Between a cutting flame and an electric tractor hangs a flat shield of three layers. You design the middle one, which must slow heat passing from the copper face to the steel back, and must not char.

Both outer sheets are 1.5 mm thick, and the rivets grip 6 mm in all. Coordinates are x forward from the drive axle and z above the plate, in mm. The sheets' corners, with radii, are (41, 106) R12, (−254, 106) R5, (−254, 27) R6, (−208, 19) R20 and (41, 19) R16.

Eight 3 mm rivets with 5.2 mm heads pass at (−245, 94), (−147, 94), (−62, 94), (33, 92), (−236, 33), (−147, 29), (−62, 29) and (24, 29). M6 bolts clamp the stack at (−235.5, 71) and (22, 70), with 18 mm washers on the copper face; the shield must also be able to hang up to 19 mm lower on them. Keep it light. 1,500 a year.

Still air insulates better than any metal and can't char, so the layer only has to hold the two sheets apart. I laser-cut an open frame from 3 mm stainless 304, which fills the rivets' grip and conducts less heat than plain steel.

Three windows, 74, 76 and 69.5 mm long and up to 77 high, open about 65% of the area. They save 16,600 × 3 × 0.0079 = 390 g.

What remains follows the fasteners. A 5 mm rim closes the air in. Two upright webs, 9 mm wide, carry the middle rivets and leave 2.9 mm beside each 3.2 mm hole. Solid ends start 10 mm from each bolt's centre, so the clamping force goes through metal and doesn't dish the sheets.

The bolt slots are 6.6 mm wide with 22 mm between end centres, running upward from the bolts. They are long enough for the 19 mm of lowering, with 3 to spare, but with the upper end rivets at the brief's (−245, 94) and (33, 92) the shield comes down only 16.3 mm: there the rear bolt's washer meets the head of the upper rear rivet. At 19 mm their centres lie 10.3 mm apart and need 9 + 2.6 = 11.6; at the front they lie 11.4 apart. So I place these two rivets further out, at (−248, 94) and (34, 92), which clears both washers by at least 0.7 mm at 19 mm. I ask the designer of the copper face and the steel back to move the same holes, by 3 mm at the rear and 1 mm at the front, before any sheet is cut; otherwise these two rivets won't go through. Window corners have a 4 mm radius.

CAD program (build123d, mm):

```python
"""Shield core, drawn flat: x as in the brief, the brief's z along y, and the thickness along z."""

from build123d import *

SHIELD_BOSSES = [(-235.5, 71), (22, 70)]
SHIELD_LAYERS = (1.5, 3, 1.5)
SHIELD_OUTLINE = [(41, 106, 12), (-254, 106, 5), (-254, 27, 6), (-208, 19, 20), (41, 19, 16)]
SHIELD_RIVETS = [(-248, 94), (-147, 94), (-62, 94), (34, 92), (-236, 33), (-147, 29), (-62, 29), (24, 29)]  # the upper end ones clear the bolts' washers when the shield hangs low
SHIELD_SLOT, SHIELD_SLOT_W, RIVET_HOLE_D = 22, 6.6, 3.2
SHIELD_RIM, SHIELD_WEB, SHIELD_PAD = 5, 9, 10  # half the pad under each bolt; all three are sizes of the core


def outline(points, plane=Plane.XY):
    """A sketch through corners (u, v) or (u, v, radius)."""
    if sum(a[0] * b[1] - b[0] * a[1] for a, b in zip(points, [*points[1:], points[0]])) < 0:
        points = points[::-1]
    with BuildSketch() as sketch:
        Polygon(*[p[:2] for p in points], align=None)
        for u, v, *radius in points:
            if radius and radius[0]:
                fillet(sketch.vertices().sort_by_distance((u, v, 0))[0], radius[0])
    return sketch.sketch.moved(plane.location)


def panel(u0, u1, v0, v1, radius=0):
    return [(u0, v0, radius), (u1, v0, radius), (u1, v1, radius), (u0, v1, radius)]


def shield_layer(thickness):
    with BuildPart() as part:
        with BuildSketch():
            add(outline(SHIELD_OUTLINE))
            with Locations(*SHIELD_RIVETS):
                Circle(RIVET_HOLE_D / 2, mode=Mode.SUBTRACT)
            with Locations(*[(x, z + SHIELD_SLOT / 2) for x, z in SHIELD_BOSSES]):
                SlotCenterToCenter(SHIELD_SLOT, SHIELD_SLOT_W, rotation=90, mode=Mode.SUBTRACT)
        extrude(amount=thickness)
    return part.part


top, bottom = SHIELD_OUTLINE[0][1], SHIELD_OUTLINE[-1][1]
(rear_bolt, _), (front_bolt, _) = SHIELD_BOSSES
webs = [x for x, _ in SHIELD_RIVETS[1:3]]
starts, ends = [rear_bolt + SHIELD_PAD, *[x + SHIELD_WEB / 2 for x in webs]], [*[x - SHIELD_WEB / 2 for x in webs], front_bolt - SHIELD_PAD]
with BuildPart() as part:
    add(shield_layer(SHIELD_LAYERS[1]))
    for start, end in zip(starts, ends):
        extrude(outline(panel(start, end, bottom + SHIELD_RIM + 3 * (start < webs[0]), top - SHIELD_RIM, 4)), SHIELD_LAYERS[1], mode=Mode.SUBTRACT)

result = part.part
```
